- Springy padding of a bicycle seat, between a hard plastic shell and a 1 mm cover.
- Heights are from the underside of the shell's flange. The flange is an oval, 208 × 131 mm and 3.5 mm thick. Inside it a flat deck, about 178 × 101 mm, rises to 12 mm. Its sides bulge round three threaded inserts for the seat's springs, in circles 20 mm across at the top and 21.5 mm at the flange: one 47 mm ahead of the flange's middle, two 39.4 mm behind it and 55 mm to either side.
- A soft gel pad, an oval of about 165 × 93 mm and 7 mm thick, lies in the top, centred 5 mm behind the middle. Its underside is at 29 mm in the centre.
- With its cover on, the seat may be 250 mm wide and 160 mm long.
- The rider, up to 100 kg, sits on the gel. The thighs move over the front shoulders and must not feel the shell's edge.
- It must recover after each ride.
- Needed: 30,000 a year.

Polyurethane foam, poured into a closed mould and cured, gives the whole shape in one piece and springs back after the ride.

The deck and the gel leave 17 mm of foam in the centre. The outside is an oval of about 218 × 141 mm that closes to a dome, and its shoulders narrow by up to 18 % toward the front to clear the thighs.

The shell's edge is the hard spot to hide. The foam wraps it about 4 mm thick and runs on 5 mm below the flange as a soft lip, so a thigh meets foam first.

The gel lies in an open pocket whose wall slopes outward toward the top, so the mould's core comes out freely. The underside is shaped to the shell's flange and deck, for bonding. The mould parts round the cushion's widest line.

The part in FreeCAD (millimetres):

```python
"""Cushion. +x is forward; z = 0 is the covered seat's lower rim, 6 mm below the underside of the shell's flange."""

import math
import FreeCAD as App
import Part
from FreeCAD import Vector

FRONT_X, REAR_X = 47.5, -39
REAR_Y = 55  # half the spacing of the rear pair, under the sit bones
BRACE_D = 4
PAD_HALF_L, PAD_HALF_W, PAD_H, PAD_EDGE_R = 71.5, 110, 43, 3
PLAN_FULLNESS = 2.5  # power of the outline's superellipse
SIDE_FULLNESS, CROWN_ALONG, CROWN_ACROSS = 3, 2.5, 3  # powers of the dome's superellipses
FLANK_LEAN = 4  # the flanks lean in by this much over the height
CROWN_X = -3  # the crown lies a little behind the middle
THIGH_RELIEF = 0.18  # the shoulders narrow by this share toward the front, to clear the thighs
COVER_T = 1
LIP_W, LIP_RUN, LIP_R = 4.5, 3.5, 2  # the rim is a soft lip of foam that hangs below the shell's edge
HEM_Z = 5  # behind the lip the cover's turned-in edge lies this high, under the shell's flange
GEL_X, GEL_HALF_L, GEL_HALF_W, GEL_T, GEL_TAPER = -5, 48, 84, 7, 3
WALL = 3.5
DECK_Z = 18
ROOT_R = 1
SHELL_INSET, SHELL_EDGE_R = 6, 1.5  # 4 mm of foam wrap the flange's rounded edge
SKIRT_INSET, SKIRT_RUN = 18, 3
BOSS_D, BULGE_TAPER = 20, 5  # the skirt bulges round each insert
SEATS = [(FRONT_X, 0), (REAR_X, -REAR_Y), (REAR_X, REAR_Y)]  # under each spring
LEAN = math.degrees(math.atan2(BRACE_D, FRONT_X - REAR_X))  # a brace under the rear springs lifts them by BRACE_D, so the seat leans forward
UNDER_Z = HEM_Z + COVER_T  # the underside of the shell's flange
FLANGE_Z = UNDER_Z + WALL  # its top
BOSS_PLAN = [(x - FLANGE_Z * math.tan(math.radians(LEAN)), y) for x, y in SEATS]  # where the bosses pass the leaning flange


def oval(z, half_l, half_w, centre_x=0, relief=0):
    """The top's outline at height z, narrowed toward the front by the share relief."""
    turns, points = [math.tau * k / 24 for k in range(25)], []
    for t in turns[:-1]:
        reach = (abs(math.cos(t)) ** PLAN_FULLNESS + abs(math.sin(t)) ** PLAN_FULLNESS) ** (-1 / PLAN_FULLNESS)
        along, across = reach * math.cos(t), reach * math.sin(t)
        points.append(Vector(centre_x + half_l * along, half_w * across * (1 - relief * along), z))
    curve = Part.BSplineCurve()
    curve.interpolate(Points=points, PeriodicFlag=True, Parameters=turns)
    return Part.Wire([curve.toShape()])


def loft(sections):
    """A smooth solid through the sections."""
    return Part.makeLoft(sections, True, False, False, 8)


def inner_edges(face):
    """The edges of the face's holes."""
    return [e for w in face.Wires if not w.isSame(face.OuterWire) for e in w.Edges]


def lowest_face(shape):
    return min(shape.Faces, key=lambda f: f.CenterOfMass.z)


def rim_recess(inset):
    """The hollow behind the lip, larger all round by inset."""
    return oval_block(inset, LIP_W - inset / 2, inset + HEM_Z, LIP_W + LIP_RUN - inset / 2)


def pad_body(inset):
    """The solid top, smaller all round by inset."""
    sections = []
    for angle in range(0, 89, 4):
        rise = math.sin(math.radians(angle))
        left = 1 - rise ** SIDE_FULLNESS
        half_l = (PAD_HALF_L - inset - FLANK_LEAN * rise) * left ** (1 / CROWN_ALONG)
        half_w = (PAD_HALF_W - inset - FLANK_LEAN * rise) * left ** (1 / CROWN_ACROSS)
        z = inset + rise * (PAD_H - 2 * inset)
        sections.append(oval(z, half_l, half_w, CROWN_X * rise ** 2, THIGH_RELIEF * rise ** 2))
    pad = loft(sections).cut(rim_recess(inset))
    pad = pad.makeFillet(LIP_R - inset, inner_edges(lowest_face(pad)))
    return pad.makeFillet(PAD_EDGE_R - inset, lowest_face(pad).OuterWire.Edges)


def oval_block(z0, inset0, z1, inset1):
    """A tapered block on the top's outline, between two heights over the rim."""
    return loft([oval(z, PAD_HALF_L - inset, PAD_HALF_W - inset) for z, inset in ((z0, inset0), (z1, inset1))])


def gel_pocket(pad):
    """All that lies over the floor and within the wall of the cushion's pocket."""
    sections = []
    for z, taper in ((DECK_Z, GEL_TAPER), (PAD_H + GEL_T, 0)):
        ellipse = Part.Ellipse(
            Vector(GEL_X, GEL_HALF_W - taper, z),
            Vector(GEL_X - GEL_HALF_L + taper, 0, z),
            Vector(GEL_X, 0, z),
        )
        sections.append(Part.Wire([ellipse.toShape()]))
    return loft(sections).cut(pad.translated(Vector(0, 0, -GEL_T)))


def shell_outside(under_z=UNDER_Z):
    """The shell as a solid: flange, skirt and deck. The cushion's pocket is the same, carried on down through the lip."""
    boss_h = DECK_Z - FLANGE_Z
    boss_r = BOSS_D / 2 + boss_h * math.tan(math.radians(BULGE_TAPER))
    bosses = []
    for x, y in BOSS_PLAN:
        foot = Vector(x, y, FLANGE_Z)
        boss = Part.makeCone(boss_r, BOSS_D / 2, boss_h, foot)
        # the cone's seam faces the middle, so that it lies inside the skirt
        bosses.append(boss.rotated(foot, Vector(0, 0, 1), math.degrees(math.atan2(-y, -x))))
    plate = oval_block(under_z, SHELL_INSET, FLANGE_Z, SHELL_INSET)
    plate = plate.makeFillet(SHELL_EDGE_R, [e for e in plate.Edges if e.isClosed()])
    skirt = oval_block(FLANGE_Z, SKIRT_INSET, DECK_Z, SKIRT_INSET + SKIRT_RUN)
    shell = plate.fuse(skirt).multiFuse(bosses).removeSplitter()
    levels = [f for f in shell.Faces if isinstance(f.Surface, Part.Plane)]
    flange, deck = sorted(levels, key=lambda f: f.CenterOfMass.z)[-2:]
    return shell.makeFillet(2 * ROOT_R, inner_edges(flange) + deck.Edges)


pad = pad_body(COVER_T)
cushion = pad.cut(gel_pocket(pad)).cut(shell_outside(0))

result = cushion
Part.show(result)
```
